Under the table of a small CNC router, this part joins the feet of the travelling gantry, runs on its guide rods and takes the push of the drive screw. From the screw axis, the 12 mm rods lie at x = ±104 on the same level, in ball bushings 21 mm in diameter and 30 long, with ring grooves 20.4 mm apart inside. The nut has a 14 mm body, a 28 mm flange and four holes on a 21 mm circle.

The uprights' inner faces stand at x = ±143, with 6.6 mm holes at z = -9 and 27 and a 4 mm dowel hole at z = 9. A web with M4 threads at x = ±65, z = -12 butts against the rear face. Table ribs hang down to z = 20 between x = 82 and 98 on both sides, the table's underside is at z = 40 and the bench at z = -30. Thrust is 94 N, 190 N at peak; each end also takes 2.7 N m from the upright. We need 400 a year.

The tie must pass under the ribs yet hold the uprights firmly outside them. It is 36 mm high in the middle, 2 mm below the ribs, and its ends rise to z = 36. That spreads the two M6 threads 36 mm apart, so 2.7 N m pulls only 2,700/36 = 75 N on a bolt.

PVC plate, 20 mm thick, fits between the bushing's ring grooves, so two circlips hold each bushing endwise. The bushing seats are 0.08 mm under size for a press fit and leave 7.5 mm of wall below and 8 mm above. Both seats and the nut's bore are routed in one set-up, which keeps rods and screw parallel; the ends are tapped and reamed in a jig.

Alone, the tie would bow 0.64 mm under 94 N (286 mm span, 3 GPa). Two counterbored M4 holes therefore clamp it to the web.

The model, in CadQuery:

```python
"""Front tie, lying on its rear face: x = y = 0 is the screw axis, and y here is the brief's z."""

from math import sqrt
import cadquery as cq

THICK_PLATE = 20
PITCH = {3: 0.5, 6: 1.0}
TAP_DRILL = {3: 2.5, 6: 5.0}
CLEARANCE = {4: 4.5}
COUNTERBORE = {4: (8, 4.5)}  # diameter, depth
RUN_OUT = 3  # pitches of pilot hole under a blind thread
THREAD_DEPTH = {3: 9, 6: 15}  # blind threads in the plates
LEAD_IN = 0.5
PRESS = 0.08  # seats in PVC are this much under the ring that they take
THICK_R = 6
DOWEL_D = 4
DOWEL_DEPTH = 8
DOWEL_SEAT = DOWEL_D - 0.03
BUSHING_D = 21
NUT_BODY = 14
NUT_CIRCLE = 21
BUSHING_SEAT = BUSHING_D - PRESS
NUT_SEAT = NUT_BODY + 0.2


def pair(a, y=0, x=0):
    return [(x - a, y), (x + a, y)]


CENTRE = [(0, 0)]
NUT_PITCH = NUT_CIRCLE / sqrt(2)
Y_ROD_X = 104
Y_RODS = pair(Y_ROD_X)
GANTRY_W = 286
TIE_HALF = 18
HORN_FOOT, HORN_X, HORN_TOP = 102, 120, 36  # the tie's ends rise outside the table's ribs
TIE_BOLT_ZS, TIE_DOWEL_Z = (-9, 27), 9
YOKE_WEB_Z = -12
YOKE_SCREWS = pair(65, YOKE_WEB_Z)


def tie_outline():
    half = [(GANTRY_W / 2, -TIE_HALF), (GANTRY_W / 2, HORN_TOP), (HORN_X, HORN_TOP), (HORN_FOOT, TIE_HALF)]
    return half + [(-x, y) for x, y in reversed(half)]


def end_holes():
    """The bolt threads, with their pilot holes, and the dowel seat in the +X end."""
    bolts = [(y, 0) for y in TIE_BOLT_ZS]
    return (
        cq.Workplane("YZ", origin=(GANTRY_W / 2, 0, THICK_PLATE / 2))
        .pushPoints(bolts)
        .circle(6 / 2)
        .extrude(-THREAD_DEPTH[6])
        .pushPoints(bolts)
        .circle(TAP_DRILL[6] / 2)
        .extrude(-(THREAD_DEPTH[6] + RUN_OUT * PITCH[6]))
        .pushPoints([(TIE_DOWEL_Z, 0)])
        .circle(DOWEL_SEAT / 2)
        .extrude(-DOWEL_DEPTH)
    )


def tie_blank():
    """Its upper face, as it lies on the router, is the front one, away from the web."""
    ends = end_holes()
    return (
        cq.Workplane("XY")
        .polyline(tie_outline())
        .close()
        .extrude(THICK_PLATE)
        .edges("|Z")
        .edges(cq.selectors.BoxSelector((-HORN_X - 1, 0, 0), (HORN_X + 1, HORN_TOP + 1, THICK_PLATE)))
        .fillet(THICK_R)
        .faces(">Z")
        .workplane(origin=(0, 0, THICK_PLATE))
        .pushPoints(Y_RODS)
        .cskHole(BUSHING_SEAT, BUSHING_SEAT + 2 * LEAD_IN, 90)
        .pushPoints(YOKE_SCREWS)
        .cboreHole(CLEARANCE[4], *COUNTERBORE[4])
        .cut(ends)
        .cut(ends.mirror("YZ"))
    )


tie = (
    tie_blank()
    .faces(">Z")
    .workplane(origin=(0, 0, THICK_PLATE))
    .pushPoints(CENTRE)
    .cskHole(NUT_SEAT, NUT_SEAT + 2 * LEAD_IN, 90)
    .rarray(NUT_PITCH, NUT_PITCH, 2, 2)
    .hole(3, THREAD_DEPTH[3])
    .rarray(NUT_PITCH, NUT_PITCH, 2, 2)
    .hole(TAP_DRILL[3], THREAD_DEPTH[3] + RUN_OUT * PITCH[3])
)

result = tie
```
